Nitrogen is poured into our tool through this neck. It stands on the warm lid, in a 19.2 mm socket 17 mm deep; measure from the socket's floor, below which a 15 mm passage leads to the vessel.

The top is at 74 mm. It takes a removable stopper, 15.9 mm across and 10 mm long, with a soft seal and a 19 mm head. A 2 mm key in the stopper, centred 1.8 mm below the head, reaches 10 mm from the axis and must find one direction only. At 41 mm a vent pipe of 5 mm joins from the side, permanently and tightly, a quarter turn clockwise from the key as seen from above.

A 13 mm sensor goes down the middle. Cold gas passes during filling, and the stopper is pulled about once a shift. The neck must not be magnetic. 200 a year.

The permanent joint to a small vent pipe points to welding, and the daily stopper to a surface that won't wear. Stainless 316 gives both and is practically non-magnetic. It conducts little for a metal, and the neck is on the warm side anyway.

Stock tube of 19.05 mm with a 2 mm wall fits the socket with room for epoxy, and its 15 mm bore passes the sensor. It is sawn to 74 mm.

The top 12 mm are reamed to 16 mm, since drawn tube is too uneven for the seal; 1.5 mm of wall remains. A 0.5 mm chamfer leads the seal in at the rim without cutting it. A single notch, 2.4 mm wide and 3.2 mm deep, takes the key. Its play lets the stopper turn by about ±1.2°. The seal swells up to 0.2 mm into the notch on its way down, and sharp edges in the bore would nick it. So they are bevelled at 45°: by 0.3 mm at the notch's floor, which pushes the seal back in as the rim's chamfer does, and by 0.5 mm at its sides. Polishing then rounds what the bevel leaves.

The 5.1 mm vent hole at 41 mm is 20 mm below the stopper, so the stopper never covers it, and 21 mm above the socket, which leaves room for the weld.

The part in FreeCAD (millimetres):

```python
"""Neck tube."""

import FreeCAD as App
import Part
from FreeCAD import Vector

X = Vector(1, 0, 0)
LEAD_IN = 0.5  # chamfer at the mouth of every seat
BOND = 0.1  # goes onto the vent hole, so that the pipe slips in to be welded

JACKET_Z = 16
JACKET_L = 170
LID_Z = JACKET_Z + JACKET_L
FILL_D = 19.05
FILL_WALL = 2
FILL_TOP = 270
VENT_Z = 237
VENT_D = 5
LID_LEDGE = (6, 10)
FILL_Z = LID_Z + LID_LEDGE[1]
FILL_L = FILL_TOP - FILL_Z
CAP_BORE = 16
CAP_L = 10
KEY_NOTCH = (2.381, 3.2)
NOTCH_BEVEL = 0.3  # at the notch's floor, for the seal; the bore's curve makes it 0.5 at the sides. Polished afterwards


def round_tube(d, wall, length):
    tube = Part.makeCylinder(d / 2, length)
    return tube.cut(Part.makeCylinder(d / 2 - wall, length))


tube = round_tube(FILL_D, FILL_WALL, FILL_L)

# vent hole
tube = tube.cut(Part.makeCylinder((VENT_D + BOND) / 2, FILL_D / 2, Vector(FILL_D / 2 - 4, 0, VENT_Z - FILL_Z), X))

# stopper bore
tube = tube.cut(Part.makeCylinder(CAP_BORE / 2, CAP_L + 2, Vector(0, 0, FILL_L - CAP_L - 2)))
tube = tube.cut(Part.makeCone(CAP_BORE / 2, CAP_BORE / 2 + LEAD_IN, LEAD_IN, Vector(0, 0, FILL_L - LEAD_IN)))

# key notch
tube = tube.cut(Part.makeBox(KEY_NOTCH[0], FILL_D, KEY_NOTCH[1], Vector(-KEY_NOTCH[0] / 2, 0, FILL_L - KEY_NOTCH[1])))

# The bevel: a wedge that starts inside the bore, 1 larger than the notch, and narrows outward at 45 degrees
half = KEY_NOTCH[0] / 2 + 1
y0 = CAP_BORE / 2 + NOTCH_BEVEL - 1
z0 = FILL_L - KEY_NOTCH[1] - 1
z1 = FILL_L + 1
bevel = Part.makeWedge(-half, y0, z0, z0 + 1.5, -half + 1.5, half, y0 + 1.5, z1, z1, half - 1.5)
tube = tube.cut(bevel)

result = tube.removeSplitter()
Part.show(result)
```
